Please design the fixed axle that carries a belt's lower idler and also sets the belt's tension. Zero is the frame's pad face, on the socket's axis, outward positive. Angles run clockwise as seen from outside.

- Frame: socket 32 mm across, 22 deep, with a tapped M10 hole on its axis. A 4 mm pin stands 6 mm up from the floor, 11 mm from the axis, at 0°.
- Idler: two bearings of bore 25, filling 20 to 44. A snap ring holds them outside.
- Belt: pulls 3,100 N at 32, with about a quarter turn of wrap. From the running position its path must shorten by 9 mm to fit a belt and lengthen by 5 mm to take up wear. The idler is slackest toward 50° and tightest toward 240°, going through 305°.
- The one M10 bolt, at 45 N m, must hold the setting. A fitter adjusts it from outside with a spanner.

Yearly number: 300.

With a quarter turn of wrap, moving the idler 1 mm changes the path by about 1.4 mm. A journal 5 mm off centre moves it 10 mm in half a turn, so it covers the 14 mm asked.

The spigot, 32 x 20, takes the pull directly into the frame. The bolt only resists turning: 3,100 x 5 = 15.5 N m. It clamps a 42 mm collar on the pad with about 22 kN, which holds 50 N m at a friction of 0.12.

An arc slot in the spigot's end runs over the pin and stops the axle at both ends of its 170° travel. Flats 19 across on the nose take the spanner.

The bolt's 10.5 mm hole runs off centre through the 25 mm journal and leaves 2.2 mm of wall at one side, and 1.7 mm under the snap-ring groove. The bolt's 22 kN presses on these sections about 6 mm off their centre, which bends them with some 135 N m: with the direct pressure, about 170 MPa in the journal's thin wall and 200 MPa under the groove. The belt's bending at the journal's root is 37 N m, about 32 MPa, and brings the root to 200 MPa at most. Normalised C45 yields at about 300 MPa, so it will do. It is turned, turned again off centre, then milled and zinc plated with the seats masked.

The part in OpenSCAD (millimetres):

```openscad
// Tension axle. Its spigot carries the belt's pull into the frame. Turned by its flats, the off-centre journal tightens the belt; the bolt clamps its collar.
// Here z = 0 is the bearings' outer end, 44 outside the frame's pad face, and z runs toward the frame.

$fn = 96;

TENSION_OFFSET = 5;
TAUT_STOP = 240;
SLACK_STOP = 410;
FACE = 92;
M10_CLEAR = 10.5;
CHAMFER = 1;
LEAD_IN = 0.5;
BELT_MID = -124;
SMALL = [25, 47, 12, 32];
CLIP_AXLE = [24, 1.2, 1.75];
CLIP_PLAY = 0.1;
SLIP = 0.02;
TIGHT = 0.05;
SPACER_D = 31;
PAIR_W = 2 * SMALL[2];
PAIR_OUT = BELT_MID - SMALL[2];
PAD_AT = -FACE - PAIR_OUT;
NOSE_L = 12;
FLATS_AF = 19;
FLATS_L = 8;
COLLAR_D = 42;
COLLAR_L = 14;
SPIGOT_D = 32;
SPIGOT_L = 20;
STOP_PIN = 4;
STOP_R = 11;
STOP_SLOT_W = 5;
STOP_SLOT_L = 5;
STOP_PLAY = (STOP_SLOT_W - STOP_PIN - TIGHT) / 2 / STOP_R * 180 / PI;
STOP_SLOT = [STOP_PLAY - SLACK_STOP, -STOP_PLAY - TAUT_STOP];

d = SMALL[0] - SLIP;
spigot = SPIGOT_D - SLIP;
end = PAD_AT + SPIGOT_L;
eps = 0.01;

// A solid of revolution from [diameter, z].
module turned(profile) {
    rotate_extrude()
        polygon([for (p = profile) [p[0] / 2, p[1]]]);
}

module tube(outside, bore, length, start = 0) {
    turned([[bore, start], [outside, start], [outside, start + length], [bore, start + length]]);
}

// A slot with round ends, along an arc about the origin.
module slot_arc(r, from, to, width, steps = 48) {
    step = (to - from) / steps;
    for (i = [0 : steps - 1])
        hull()
            for (a = [from + i * step, from + (i + 1) * step])
                rotate(a) translate([r, 0]) circle(d = width);
}

difference() {
    union() {
        turned([[0, PAD_AT - COLLAR_L], [COLLAR_D, PAD_AT - COLLAR_L], [COLLAR_D, PAD_AT], [spigot, PAD_AT],
                [spigot, end - CHAMFER], [spigot - 2 * CHAMFER, end], [0, end]]);
        translate([TENSION_OFFSET, 0, 0])
            turned([[0, -NOSE_L], [d - 2 * LEAD_IN, -NOSE_L], [d, LEAD_IN - NOSE_L], [d, PAIR_W], [SPACER_D, PAIR_W],
                    [SPACER_D, PAD_AT - COLLAR_L + eps], [0, PAD_AT - COLLAR_L + eps]]);
    }

    // clip groove
    translate([TENSION_OFFSET, 0, 0])
        tube(SPACER_D, CLIP_AXLE[0], CLIP_AXLE[1] + CLIP_PLAY, -CLIP_AXLE[1] - CLIP_PLAY);

    // flats
    translate([0, 0, -NOSE_L - eps])
        linear_extrude(FLATS_L + eps)
            difference() {
                square(COLLAR_D, center = true);
                square([COLLAR_D + 2 * eps, FLATS_AF], center = true);
            }

    // slot for the stop pin
    translate([0, 0, end - STOP_SLOT_L])
        linear_extrude(STOP_SLOT_L + eps)
            slot_arc(STOP_R, STOP_SLOT[0], STOP_SLOT[1], STOP_SLOT_W);

    // bolt hole
    translate([0, 0, -NOSE_L - eps])
        cylinder(d = M10_CLEAR, h = NOSE_L + end + 2 * eps);
}
```
